Cover the wire feeder on the robot's elbow. Live welding parts are inside, and the operator opens it to change feed rolls.

Datum: the middle of the feeder's floor, underside; x along the wire, z up. Two end walls have their outer faces at x = ±111 and rise to z = 186, with rounded corners. Tabs on them form flat seats at y = ±86, with M4 nuts:

- at y = −86: x = ±98, z = 20 and 160
- at y = +86: x = ±98, z = 160

Below z = 145.5 the side at y = +86 is already closed by a 1.5 mm panel with the cable entries, which stays on. The feeder's knobs reach z = 176, and its motor z = 177. The walls are folded sheet, so expect their nuts to lie a few tenths out. Spatter lands on top. 300 a year.

Top, one whole side and the strip above the fixed panel can be a single sheet, which leaves no seam on top for spatter to enter. It is 1.5 mm DC01, laser-cut and bent twice.

The hood is 222 mm long, flush with both end walls, and 190 mm high. Its underside clears the walls by 2.5 mm, the knobs by 12.5 mm and the motor by 11.5 mm. One side goes down to the floor. The other stops at z = 146, half a millimetre above the panel, so the hood lifts off while the cables stay where they are.

The bends have a 9 mm inside radius, which passes over the walls' rounded corners.

Six M4 screws hold it, through 5 mm holes; that half millimetre to each side takes up the error of the folded parts. Tumbling breaks the edges for the operator's hands, and powder coating follows.

The model, in build123d:

```python
"""Feeder hood."""

from build123d import *

X, Y, Z = Vector(1, 0, 0), Vector(0, 1, 0), Vector(0, 0, 1)


def face(origin, normal, x_dir=None):
    return Plane(origin, x_dir or (Y if abs(Vector(normal).X) > 0.99 else X), normal)


def level(z, x=0, y=0):
    return face((x, y, z), Z)


def grid(xs, ys):
    return [(x, y) for x in xs for y in ys]


FEEDER_HALF = 111
FEEDER_WIDE = 86
FEEDER_HIGH = 190
HOOD = 1.5
HOOD_R = 9
HOOD_RETURN = 146
HOOD_SPOTS = grid((-98, 98), (20, 160))


def figure(corners):
    """A closed outline through (x, y) corners; a third number rounds that corner."""
    with BuildSketch() as sketch:
        with BuildLine():
            Polyline([c[:2] for c in corners], close=True)
        make_face()
        for x, y, r in (c for c in corners if len(c) > 2):
            fillet(sketch.vertices().sort_by_distance((x, y, 0))[0], r)
    return upward(sketch.face())


def upward(outline):
    return outline if outline.normal_at().Z > 0 else -outline


def disc(r, x=0, y=0):
    return Face(Wire.make_circle(r, level(0, x, y)))


def oblong(x0, x1, y0, y1, r=0):
    return figure([(x, y, r) if r else (x, y) for x, y in ((x0, y0), (x1, y0), (x1, y1), (x0, y1))])


def pad(outline, plane, high, taper=0, edge=0, mode=Mode.ADD):
    """Extrudes an outline from a plane, with draft, and rounds its far edge."""
    with BuildPart() as part:
        extrude(plane * outline, high, taper=taper)
        if edge:
            fillet(part.faces().sort_by(Axis(plane.origin, plane.z_dir))[-1].outer_wire().edges(), edge)
    return add(part.part, mode=mode)


def plate(outline, thick, *holes, plane=Plane.XY):
    """A flat plate with round holes: (diameter, spots)."""
    pad(outline.cut(*[disc(d / 2, x, y) for d, spots in holes for x, y in spots]).face() if holes else outline, plane, thick)


def fold(inner, thick, plane, long):
    """A bend of 90 degrees about the plane's normal, from its x to its y."""
    pad(((disc(inner + thick) - disc(inner)) & oblong(0, 50, 0, 50)).face(), plane, long)


y, z = FEEDER_WIDE - HOOD_R, FEEDER_HIGH - HOOD - HOOD_R
with BuildPart() as part:
    plate(oblong(-FEEDER_HALF, FEEDER_HALF, -y, y), HOOD, plane=level(FEEDER_HIGH - HOOD))
    fold(HOOD_R, HOOD, face((-FEEDER_HALF, y, z), X, Y), 2 * FEEDER_HALF)
    fold(HOOD_R, HOOD, face((-FEEDER_HALF, -y, z), X, Z), 2 * FEEDER_HALF)
    plate(oblong(-FEEDER_HALF, FEEDER_HALF, 0, z), HOOD, (5, HOOD_SPOTS), plane=Plane.XZ.offset(FEEDER_WIDE))
    plate(oblong(-FEEDER_HALF, FEEDER_HALF, HOOD_RETURN, z), HOOD, (5, HOOD_SPOTS[1::2]), plane=Plane.XZ.offset(-FEEDER_WIDE - HOOD))

result = part.part
```
